- Upright wiring channel at the left edge of a flat steel mounting plate, linking three horizontal channels.
- Datum: the plate's face, and the middle channel's centre line.
- The three channels are 40 mm wide and 80 mm high. They butt against its right side at +170, 0 and −170 mm, and wires must pass freely at each.
- Holds four wires of 16 mm², eight of 6 mm² and two of 2.5 mm². Fitters may bring in thin wires anywhere along it.
- A snap-on lid closes it: 40 mm wide outside, top at 80 mm, legs down to 73 mm and 37 mm apart. Inside each leg is a 0.6 mm bead, 2.4 mm above its end.
- Wires carry mains; the channel must insulate.
- Two M5 threaded holes in the plate hold it, on its own centre line at +120 and −120 mm.
- Loads: only the spring of the wires against walls and lid.
- 1,000 needed yearly.

A channel of one section suits extrusion, and PVC insulates and gives enough for a snap-on lid. The openings are cut afterwards.

The length is 340 + 40 = 380 mm, so the ends finish flush with the outer channels. The section is 40 mm wide with 1.5 mm walls. Near the top the walls step inward, so that the lid's legs lie flush outside. Each wall ends in a barb 18.4 mm from the middle, and the lid's beads catch about 0.5 mm behind it.

On the right side, three gates 45 mm wide face the 40 mm channels, with 2.5 mm to spare on either side. They leave a sill of only 4 mm, so even wires on the floor pass easily. The two outer gates run out through the duct's ends.

For thin wires, both walls have slots 5 mm wide every 10 mm, open at the top so that wires are laid in and not threaded. Away from the gates, the walls stay whole below 16 mm and keep the channel stiff. Two 5.5 mm holes in the floor take screws.

The part in build123d (millimetres):

```python
"""Riser duct. The upright duct on the left, with a gate where each of the three ducts meets it.
Drawn lying down: x runs up the plate from the middle duct's centre line, the lower wall (-y) is the right one, and z = 0 is the plate's face."""

import math
from build123d import *

rail_ys = top_y, middle_y, bottom_y = 140, -30, -200
duct_w, duct_h, duct_t, lid_leg = 40, 80, 1.5, 7
duct_slot, duct_pitch, duct_slot_z, duct_hole, riser_gate_z = 5, 10, 16, 5.5, 4
duct_ys = [y + 86 for y in rail_ys]
riser_l = duct_ys[0] - duct_ys[2] + duct_w
riser_y = duct_ys[1]
riser_fixings = (-120, 120)
CUT = Mode.SUBTRACT


def outline(points, plane):
    """A polygon; a third number rounds that corner."""
    with BuildSketch(plane) as sketch:
        Polygon(*[p[:2] for p in points], align=None)
        for p in points:
            if len(p) == 3:
                fillet(sketch.vertices().sort_by_distance((p[0], p[1], 0))[0], p[2])
    return sketch.sketch


def across(axis, at):
    """The plane square to an axis: (y, z) for X, (x, z) for Y, (x, y) for Z."""
    return {"X": Plane.YZ.offset(at), "Y": Plane.XZ.offset(-at), "Z": Plane.XY.offset(at)}[axis]


def raised(sketch, axis, start, end, mode, draft):
    """Extrudes a sketch that lies at start; with draft, in degrees, it narrows toward end."""
    along = getattr(Axis, axis).direction * math.copysign(1, end - start)
    solids = extrude(sketch, abs(end - start), dir=along, mode=Mode.PRIVATE).solids()
    if draft:
        root = Plane(across(axis, start).origin, z_dir=along)
        solids = [solid.draft([face for face in solid.faces() if abs(face.normal_at().dot(along)) < 0.5], root, draft) for solid in solids]
    add(solids, mode=mode)


def prism(points, axis, start, end, mode=Mode.ADD, draft=0):
    raised(outline(points, across(axis, start)), axis, start, end, mode, draft)


def rods(d, start, end, at=((0, 0),), axis="Z", mode=Mode.ADD, draft=0):
    with BuildSketch(across(axis, start)) as sketch:
        with Locations(*at):
            Circle(d / 2)
    raised(sketch.sketch, axis, start, end, mode, draft)


def holes(d, start, end, at=((0, 0),), axis="Z", draft=0):
    rods(d, start, end, at, axis, CUT, draft)


def pads(w, h, start, end, at=((0, 0),), axis="Z", r=0, mode=Mode.ADD, draft=0):
    with BuildSketch(across(axis, start)) as sketch:
        with Locations(*at):
            if 2 * r == min(w, h):
                SlotOverall(max(w, h), 2 * r, rotation=90 * (h > w))
            elif r:
                RectangleRounded(w, h, r)
            else:
                Rectangle(w, h)
    raised(sketch.sketch, axis, start, end, mode, draft)


def pockets(w, h, start, end, at=((0, 0),), axis="Z", r=0, draft=0):
    pads(w, h, start, end, at, axis, r, CUT, draft)


def flipped(points, su=-1, sv=1):
    return [(su * p[0], sv * p[1], *p[2:]) for p in points]


def symmetric(points):
    return points + flipped(points)[::-1]


lid_z, duct_neck, barb = duct_h - lid_leg, duct_w / 2 - duct_t - 0.1, 0.6


def duct_slots(length):
    count = int(length // duct_pitch) - 1
    return [(k - (count - 1) / 2) * duct_pitch for k in range(count)]


def duct_section():
    """A channel whose walls step in and end in a barb for the lid."""
    w, t, neck, top = duct_w / 2, duct_t, duct_neck - barb, duct_h - duct_t
    return symmetric([(w, 0), (w, lid_z - 2.5), (neck, lid_z - 0.3), (neck, lid_z + 2.5), (duct_neck, lid_z + 2.5), (neck, top),
                      (neck - t, top), (neck - t, lid_z - 1), (w - t, lid_z - 3.2), (w - t, t)])


def slotted_duct(length, fixings, gates=()):
    """A duct along x. At a gate (place, width, floor) fingers are taken out of its lower wall."""
    prism(duct_section(), "X", -length / 2, length / 2)
    holes(duct_hole, 0, duct_t, [(x, 0) for x in fixings])
    for x, width, floor in gates:
        pockets(width, 2 * (duct_h - floor), -duct_w, 0, [(x, duct_h)], "Y", r=duct_slot / 2)
    pockets(duct_slot, 2 * (duct_h - duct_slot_z), -duct_w, duct_w, [(x, duct_h) for x in duct_slots(length)], "Y", r=duct_slot / 2)


riser_gates = [(y - riser_y, duct_w + duct_slot, riser_gate_z) for y in duct_ys]

with BuildPart() as part:
    slotted_duct(riser_l, riser_fixings, riser_gates)

result = part.part
```
